A 3 mm rubber sheet closes the hole where a robot's cables come up into its turret. Something has to press the rubber evenly onto the casting while the cables twist in it.

Datum is the centre of the hole, which is 60 mm across:
- The rubber measures x ±46 and y −39 to +34, with 16 mm corner radii.
- The casting has M4 threads, 8 mm deep, at x ±38, y ±20.
- The cables pass the rubber at y −12.5 (19 mm hole) and y +10.5 (21 mm hole). They turn up to 167° each way and must not touch metal.
- A wall stands at y +35.
- Dust and some grease, 0 to 45 °C.
- 1,500 pieces a year.

Four screws alone would pinch the rubber at four spots and let it lift between them. A flat frame of DC01 steel, 2 mm thick, spreads their force. It is cut by laser and zinc plated, and needs no other forming.

Its outline is that of the rubber, which keeps it 1 mm from the wall. The opening is 58 mm across. The farthest edge of a cable hole is 22 mm from the centre, so 7 mm of free rubber remains there to give as the cables twist, and no cable reaches the steel.

The frame is narrowest toward the wall: 34 − 29 = 5 mm. The screw holes are 4.5 mm. Rubber and frame together are 5 mm thick, so an M4 × 12 screw enters its 8 mm thread by 7.

The part in build123d (millimetres):

```python
"""Diaphragm ring."""

import math
from collections import namedtuple
from build123d import *

Cut = namedtuple("Cut", "kind way at spots size depth cored", defaults=[0])
Servo = namedtuple("Servo", "frame length cap flange pilot pilot_h pcd screw shaft shaft_l")
Cycloid = namedtuple("Cycloid", "od flange body spigot nose output output_z bore pcd count hole")
Gear = namedtuple("Gear", "module teeth shift start end backlash")
Sheet = namedtuple("Sheet", "t corners holes flanges", defaults=[()])
MID = [(0, 0)]


def polar(r, angle, centre=(0, 0)):
    return centre[0] + r * math.cos(math.radians(angle)), centre[1] + r * math.sin(math.radians(angle))


def bolt_circle(d, count, start=0.0, centre=(0, 0)):
    return [polar(d / 2, start + 360 * k / count, centre) for k in range(count)]


def four(du, dv, centre=(0, 0)):
    return [(centre[0] + a * du / 2, centre[1] + b * dv / 2) for a, b in ((-1, -1), (1, -1), (1, 1), (-1, 1))]


def rect(u0, u1, v0, v1, r=0):
    return [(u0, v0, r), (u1, v0, r), (u1, v1, r), (u0, v1, r)]


SHOULDER = (170, 447)
STOCK = 3
LEAD_IN = 0.5
TIGHT = 0.02
PITCH = {3: 0.5, 4: 0.7, 5: 0.8, 6: 1, 8: 1.25, 10: 1.5, 12: 1.75, 13.2: 1.337, 14: 2, 20: 1.5, 25: 1.5, 32: 1.5}  # 13.2 is the R1/4 pipe thread
RING_GAP = {1: 0.75, 1.5: 1.15, 2: 1.55, 3: 2.3, 3.1: 2.4}  # an O-ring's cord, and what it is squeezed to
MARK = (2, 3)
SERVO_130 = Servo(130, 145, 32, 14, 110, 5, 145, 8, 22, 57)
RV_50C = Cycloid(222, 24, 182, 21, 41, 160, 45, 57, 204, 8, 11)
RV_40E = Cycloid(190, 20, 160, 20, 41, 135, 45, 36, 175, 16, 9)
J1_PINION, J1_WHEEL = Gear(1.5, 28, 0, 194, 210, 0.06), Gear(1.5, 104, 0, 195, 209, 0.06)
J1_MOTOR = (0, J1_PINION.module * (J1_PINION.teeth + J1_WHEEL.teeth) / 2)
LOOM_CLAMP = (17, 31, 16)
LEAD_CLAMP = (20, 35, 16)
J1_CLAMPS = (LOOM_CLAMP, LEAD_CLAMP)
TURRET_Z = 165
BOSS_R = 100
BOSS_Y = (-47, 10)
J1_MOTOR_Z = 252
TAIL_R, TAIL_FRONT, TAIL_Y, TAIL_Z = 255, -85, (-182, 130), (196, 290)
TURRET_GLAND = (6, -152)
J2_PORT_Y = -17
TURRET_CLAMPS, TURRET_CLAMP_Z = [(-118, -29), (-118, 17)], 256
STOP_PIN_D = 20
STOP_SOCKET = 30
J1_STOP_R = 128
J1_OUTLET = (20, -66)
MOUTH_Z = 236
MOUTH = rect(-46, 46, -39, 34, 16)
LIFTING_EYES, SHOULDER_EYE, SHOULDER_EYE_Z, EYE_COLLAR = [(-60, -140), (-114, 156)], (130, -8), 542, 30  # seats for three eye bolts DIN 580 M12, whose rings turn clear all round
J2_ZERO = 5.5  # its scale stands so many degrees under the level
HOLDER_Y = 60
TURRET = dict(
    sole=Cut("face", "-Z", TURRET_Z, MID, 380, STOCK, 170),
    pilot=Cut("seat", "-Z", TURRET_Z, MID, RV_50C.body, 22, 170),
    bearing=Cut("seat", "-Z", 213, MID, 90 + TIGHT, 8.5, 56),  # the outer ring floats
    relief=Cut("sink", "-Z", 221.5, MID, 83, 1.5, 56),
    seal=Cut("seat", "-Z", 223, MID, 72, 8, 56),
    case_bolts=Cut("tap", "-Z", TURRET_Z, bolt_circle(RV_50C.pcd, RV_50C.count, 22.5), 10, 20),
    j1_stop=Cut("seat", "-Z", TURRET_Z, [(-J1_STOP_R, 0)], STOP_PIN_D, STOP_SOCKET),
    weeps=Cut("drill", "-Z", TURRET_Z, bolt_circle(324, 4, 45), 8, 12),  # they drain the bowl outside the base's drum
    mouth=Cut("face", "+Z", MOUTH_Z, MID, rect(-56, 56, -44, 35, 10), STOCK),
    mouth_screws=Cut("tap", "+Z", MOUTH_Z, four(76, 40), 4, 8),
    eye_seats=Cut("sink", "+Z", TAIL_Z[1] + 2, LIFTING_EYES, EYE_COLLAR + 2, 3),
    eyes=Cut("tap", "+Z", TAIL_Z[1] - 1, LIFTING_EYES, 12, 22),
    shoulder_eye_seat=Cut("sink", "+Z", SHOULDER_EYE_Z + STOCK, [SHOULDER_EYE], EYE_COLLAR + 2, STOCK),
    shoulder_eye=Cut("tap", "+Z", SHOULDER_EYE_Z, [SHOULDER_EYE], 12, 22),
    mark=Cut("drill", "+X", SHOULDER[0] + BOSS_R, [(BOSS_Y[0] + 4, polar(BOSS_R, -J2_ZERO, SHOULDER)[1])], *MARK),
    j1_pad=Cut("face", "+Z", J1_MOTOR_Z, [J1_MOTOR], rect(-69, 69, -69, 69, 24), STOCK),
    j1_pilot=Cut("seat", "+Z", J1_MOTOR_Z, [J1_MOTOR], SERVO_130.pilot, SERVO_130.pilot_h + RING_GAP[3.1]),
    pinion_room=Cut("sink", "+Z", J1_MOTOR_Z - 7, [J1_MOTOR], 52, 62),
    j1_screws=Cut("tap", "+Z", J1_MOTOR_Z, bolt_circle(SERVO_130.pcd, 4, 45, J1_MOTOR), 8, 14),
    lid_seat=Cut("face", "+Z", TAIL_Z[1], MID, rect(-270, TAIL_FRONT + 6, -200, 190), STOCK + 1),
    lid_screws=Cut("tap", "+Z", TAIL_Z[1], [*(polar(TAIL_R - 10, a) for a in (151, 176, 205, 223)), (-95, -168), (-95, -40), (-95, 120)], 5, 14),
    holder_screws=Cut("tap", "+Z", TAIL_Z[1], [(-150, HOLDER_Y + 30), (-118, HOLDER_Y + 30)], 6, 15),
    clamp_pad=Cut("face", "+Z", TURRET_CLAMP_Z, MID, rect(-132, -106, -58, 46, 12), STOCK),
    clamp_screws=Cut("tap", "+Z", TURRET_CLAMP_Z, [(x, y + s * span / 2) for (x, y), (_, span, _) in zip(TURRET_CLAMPS, J1_CLAMPS) for s in (-1, 1)], 5, 10),
    gland_seat=Cut("sink", "+Z", TAIL_Z[1] + 20, [TURRET_GLAND], 52, 54),  # room for a socket spanner of 36
    gland=Cut("tap", "+Z", TAIL_Z[1] - 34, [TURRET_GLAND], 32, 16),
    grease=Cut("sink", "+Z", SHOULDER[1] + BOSS_R, [(SHOULDER[0], J2_PORT_Y)], 18, 2),
    fill=Cut("tap", "+Z", SHOULDER[1] + BOSS_R - 2, [(SHOULDER[0], J2_PORT_Y)], 13.2, 12),  # R1/4 grease plug
    fill_way=Cut("drill", "+Z", SHOULDER[1] + BOSS_R - 14, [(SHOULDER[0], J2_PORT_Y)], 8, 22),
    j2_face=Cut("face", "-Y", BOSS_Y[0], [SHOULDER], 2 * BOSS_R + 4, 15, 138),
    j2_pilot=Cut("seat", "-Y", BOSS_Y[0], [SHOULDER], RV_40E.body, 21, 135),
    j2_bolts=Cut("tap", "-Y", BOSS_Y[0], bolt_circle(RV_40E.pcd, RV_40E.count, 0, SHOULDER), 8, 18),
    side=Cut("face", "-Y", TAIL_Y[0], MID, rect(-190, 54, 178, 302), STOCK),
    side_screws=Cut("tap", "-Y", TAIL_Y[0], [(-22, 281), (32, 216), (-44, 198), (-147, 198), (-169, 236), (-115, 281)], 5, 9),
    j2_pad=Cut("face", "+Y", BOSS_Y[1], [SHOULDER], rect(-67, 67, -67, 67, 25), STOCK, 58),
    j2_motor_pilot=Cut("seat", "+Y", BOSS_Y[1], [SHOULDER], SERVO_130.pilot, SERVO_130.pilot_h + RING_GAP[3.1], 56),
    j2_screws=Cut("tap", "+Y", BOSS_Y[1], bolt_circle(SERVO_130.pcd, 4, 45, SHOULDER), 8, 14),
    j1_grease=Cut("sink", "+Z", 237, [J1_OUTLET], 18, 2),
    j1_drain=Cut("tap", "+Z", 235, [J1_OUTLET], 13.2, 26))  # R1/4 grease outlet of J1
ADD = Mode.ADD
CUT = Mode.SUBTRACT
AXES = {"X": Vector(1, 0, 0), "Y": Vector(0, 1, 0), "Z": Vector(0, 0, 1)}


def toward(way):
    return AXES[way[1]] * (1 if way[0] == "+" else -1)


def across(axis, level):
    """The sketch plane across an axis; it counts in the other two axes, in their order."""
    return {"X": Plane.YZ.offset(level), "Y": Plane.XZ.offset(-level), "Z": Plane.XY.offset(level)}[axis]


def seat(way, level, spot=(0, 0), turn=0):
    """A place whose z looks along way."""
    plane = across(way[1], level)
    return Plane(plane.from_local_coords(spot), plane.x_dir, toward(way)).location * Rot(0, 0, turn)


def chain(bends):
    """The face inside arcs (start, middle, end) that straight lines join."""
    edges = []
    for (a, m, b), (c, _, _) in zip(bends, bends[1:] + bends[:1]):
        if (b - a).length > 1e-6:
            edges.append(Edge.make_three_point_arc(a, m, b))
        if (c - b).length > 1e-6:
            edges.append(Edge.make_line(b, c))
    return Face(Wire(edges))


def outline(corners):
    """A polygon of corners (u, v) or (u, v, radius)."""
    points, bends = [Vector(c[0], c[1]) for c in corners], []
    for k, p in enumerate(points):
        r = corners[k][2] if len(corners[k]) > 2 else 0
        a, b = (points[k - 1] - p).normalized(), (points[(k + 1) % len(points)] - p).normalized()
        half = math.radians(a.get_angle(b)) / 2
        bends.append((p + a * (r / math.tan(half)), p + (a + b).normalized() * (r / math.sin(half) - r), p + b * (r / math.tan(half))) if r else (p, p, p))
    return chain(bends)


def disc(d, centre=(0, 0)):
    return Face(Wire.make_circle(d / 2, Plane(origin=centre)))


def prism(axis, start, end, shape, mode=ADD, taper=0.0):
    face = across(axis, start) * (outline(shape) if isinstance(shape, list) else shape)
    onward = AXES[axis] * math.copysign(1, end - start)
    return extrude(-face if taper and face.normal_at().dot(onward) < 0 else face, abs(end - start), onward, taper=taper, mode=mode)


def spun(axis, corners, centre=(0, 0), mode=ADD):
    """Corners (radius, level, fillet) revolved about an axis."""
    plane = across(axis, 0)
    origin = plane.from_local_coords(centre)
    return revolve(Plane(origin, plane.x_dir, plane.x_dir.cross(AXES[axis])) * outline(corners), Axis(origin, AXES[axis]), mode=mode)


def machine(*cuts):
    """Takes faces, seats and holes out of the part that is being built."""
    for cut in cuts:
        axis, out = cut.way[1], 1 if cut.way[0] == "+" else -1
        if cut.kind in ("face", "edge"):
            for spot in cut.spots:
                prism(axis, cut.at, cut.at + out * cut.depth, Pos(*spot) * outline(cut.size) if isinstance(cut.size, list) else disc(cut.size, spot), CUT)
            continue
        if cut.kind == "slot":
            shape = Pos(*cut.spots[0]) * outline(cut.size)
            prism(axis, cut.at, cut.at - out * cut.depth, shape, CUT)
            prism(axis, cut.at, cut.at - out * LEAD_IN, Face(shape.outer_wire().offset_2d(LEAD_IN)), CUT, 45)
            continue
        r = cut.size / 2
        if cut.kind == "seam":
            spun(axis, rect(r, r + STOCK, *sorted((cut.at, cut.at - out * cut.depth))), cut.spots[0], CUT)
            continue
        profile = [(0, 0), *([(r + LEAD_IN, 0), (r, -LEAD_IN)] if cut.kind in ("seat", "ream") else [(r, 0)]), (r, -cut.depth)]
        if cut.kind == "tap":
            core = r - PITCH[cut.size] / 2
            profile += [(core, -cut.depth), (core, -cut.depth - 2 * PITCH[cut.size])]
        tool = Solid.revolve(Plane.XZ * outline([*profile, (0, profile[-1][1])]), 360, Axis.Z)
        add([seat(cut.way, cut.at, spot) * tool for spot in cut.spots], mode=CUT)


def blank(corners, holes):
    with BuildSketch() as flat:
        add(outline(corners) if isinstance(corners, list) else corners)
        for hole in holes:
            add(outline(hole) if isinstance(hole, list) else disc(hole[2], hole[:2]), mode=CUT)
    return flat.face()


def folded(sheet, *cuts):
    """The sheet lies under z = 0; its bends have an inner radius of one thickness."""
    t = sheet.t
    with BuildPart() as piece:
        prism("Z", -t, 0, blank(sheet.corners, sheet.holes))
        for flange in sheet.flanges:
            with BuildPart(mode=Mode.PRIVATE) as wing:
                prism("Y", -2 * t, -t, blank(flange.corners, flange.holes).mirror(Plane.XZ))
                for start, end in flange.spans:
                    prism("X", start, end, [(0, 0), (-2 * t, 0, 2 * t), (-2 * t, -2 * t), (-t, -2 * t), (-t, -t, t), (0, -t)])
            add(Pos(*flange.origin) * Rot(0, 0, flange.along) * wing.part)
        machine(*cuts)
    return piece.part


def clearance(cut, d):
    return [(*spot, d) for spot in cut.spots]


DIAPHRAGM_RING = Sheet(2, MOUTH, [*clearance(TURRET["mouth_screws"], 4.5), (0, 0, 58)])

result = folded(DIAPHRAGM_RING)
```
